End cover for the rim of a mobile robot's deck, 600 a year, with no money for large mould tools. x is from mid-length, negative outward; heights are from the floor.

- It meets the side covers at x = -488. Plan at height 420: ends at x = -690 and y = ±450, corner radius 175 mm. The face is set in by 3.6 mm at 488 and 11.6 mm at 496.
- Deck plate above, underside at 496 mm; screws from below.
- It must slide off outward past the deck's frame (x = -595 inward, y within ±355) and a camera hanger (x = -640 to -606, y within ±62), both touching the deck.
- Two 22 mm push buttons: y = ±165, height 452. Brackets behind them take the blows and are screwed through the cover at x = -640, y = ±140 and ±190.
- Camera opening: 134 mm wide at height 447, 169 mm at 420.

A rounded corner that also leans can't be folded from sheet, and an injection mould 900 mm wide is ruled out. Vacuum forming needs only a simple mould, and the given face already leans 3°, enough to release the part. The material is 3 mm ABS with creases blended to 6 mm, since sheet doesn't form well over sharp edges.

The cover is a shell with a top and a wall, open below. Its top lies under the deck plate and would hit frame and hanger, so it is routed away within y = ±368 from x = -608 to the joint, with a notch 136 mm wide reaching to x = -646 for the hanger. The opening has no edge toward the joint, so the cover slides off outward.

Four 5.5 mm holes near the corners hold it to the deck, and four more take the brackets' screws. The button holes are 22.5 mm, cut square to the leaning wall. The camera's opening runs out at the lower edge.

The part in build123d (millimetres):

```python
"""Rim cap."""

import functools
import math
from build123d import *

LENGTH, WIDTH, CORNER_R = 1380, 900, 175
END = LENGTH / 2
SEAM_X = 488
SHELL = 3
SHELL_R = 6
DRAFT = 3  # lean of the rim's wall, in degrees
LEAN = math.tan(math.radians(DRAFT))
SOFFIT_Z, RIM_Z, RIM_TOP, RIM_CHAMFER = 402, 420, 496, 8
RIM_CREASE = RIM_TOP - RIM_CHAMFER
RIM_LEAN = (RIM_CREASE - RIM_Z) * LEAN
DECK_T = 6
DECK_TOP = RIM_TOP + DECK_T
BUTTON_Y, BUTTON_Z, BUTTON_HOLE = 165, 452, 22.5  # for 22 mm operators to IEC 60947-5-1
RECESS_TOP, RECESS_TOP_W, RECESS_FOOT_W, RECESS_DEEP, RECESS_R = 447, 134, 192, 18, 8
FRAME_WINDOW_X, FRAME_WINDOW_Y, CAMERA_PLAY = -608, 368, 6  # the rim cap is open over the frame
RIM_CAP_SCREWS = [(-510, -400), (-640, -250), (-640, 250), (-510, 400)]
CAMERA = (26, 124, 29)
CAMERA_BACK = -640
BACKING_SCREW_X = -640
BACKING_PITCH = 50
CLEAR = {3: 3.4, 4: 4.5, 5: 5.5, 6: 6.6, 8: 9, 10: 11}  # ISO 273 clearance holes
BOTH = (-1, 1)


def holes(points, diameter):
    with Locations(*points):
        Hole(diameter / 2)


def plan(inset, radius=None):
    RectangleRounded(LENGTH - 2 * inset, WIDTH - 2 * inset, radius or CORNER_R - inset)


BACKING_HOLES = [(BACKING_SCREW_X, a * BUTTON_Y + b * BACKING_PITCH / 2) for a in BOTH for b in BOTH]


def tiers(rows):
    """A solid through plans (inset, z) or (inset, z, corner radius)."""
    with BuildPart() as solid:
        for inset, z, *radius in rows:
            with BuildSketch(Plane.XY.offset(z)):
                plan(inset, *radius)
        loft(ruled=True)
    return solid.part


def creases(part, *heights):
    return [e for e in part.edges() if any(all(abs(v.Z - z) < 0.01 for v in e.vertices()) for z in heights)]


@functools.cache
def rim_form(more=0):
    with BuildPart() as form:
        add(tiers([(-more * LEAN, RIM_Z - more), (RIM_LEAN, RIM_CREASE), (RIM_LEAN + RIM_CHAMFER, RIM_TOP)]))
        fillet(creases(form.part, RIM_CREASE, RIM_TOP), SHELL_R)
    return form.part


def formed_end(form, opening):
    """The front end of a form as a shell, open at its lowest (0) or highest (-1) face."""
    with BuildPart() as shell:
        add(form)
        offset(amount=-SHELL, openings=shell.faces().sort_by(Axis.Z)[opening])
        split(bisect_by=Plane.YZ.offset(-SEAM_X), keep=Keep.BOTTOM)
    return shell.part


def recess_outline(lap=0):
    """The camera's recess seen from the front, in y and z."""
    flare, foot = (RECESS_FOOT_W - RECESS_TOP_W) / 2 / (RECESS_TOP - SOFFIT_Z), SOFFIT_Z - 10
    half = RECESS_TOP_W / 2 + flare * (RECESS_TOP - foot)
    with BuildSketch() as outline:
        Polygon((-half, foot), (half, foot), (RECESS_TOP_W / 2, RECESS_TOP), (-RECESS_TOP_W / 2, RECESS_TOP), align=None)
        fillet(outline.vertices().group_by(Axis.Y)[-1], RECESS_R)
        if lap:
            offset(amount=lap)
    return outline.sketch


def rim_wall(y, z=BUTTON_Z):
    """The rim's leaning front face, with its normal outward."""
    return Plane((-END + (z - RIM_Z) * LEAN, y, z), x_dir=(0, -1, 0), z_dir=(-1, 0, LEAN))


def frame_window():
    """Open toward the seam, so that the cap slides off past the deck's frame and the camera"""
    with BuildSketch() as opening:
        with Locations((FRAME_WINDOW_X, 0)):
            Rectangle(-FRAME_WINDOW_X - SEAM_X + 20, 2 * FRAME_WINDOW_Y, align=(Align.MIN, Align.CENTER))
            Rectangle(2 * (FRAME_WINDOW_X - CAMERA_BACK + CAMERA_PLAY), CAMERA[1] + 2 * CAMERA_PLAY)
        fillet(opening.vertices(), 8)
    return opening.sketch


with BuildPart() as cap:
    add(formed_end(rim_form(), 0))
    extrude(frame_window(), amount=DECK_TOP, mode=Mode.SUBTRACT)
    extrude(Plane.YZ.offset(-END) * recess_outline(), amount=RECESS_DEEP, both=True, mode=Mode.SUBTRACT)
    with Locations(*[rim_wall(s * BUTTON_Y) for s in BOTH]):
        Cylinder(BUTTON_HOLE / 2, 4 * SHELL, mode=Mode.SUBTRACT)
    holes(RIM_CAP_SCREWS + BACKING_HOLES, CLEAR[5])

result = cap.part
```
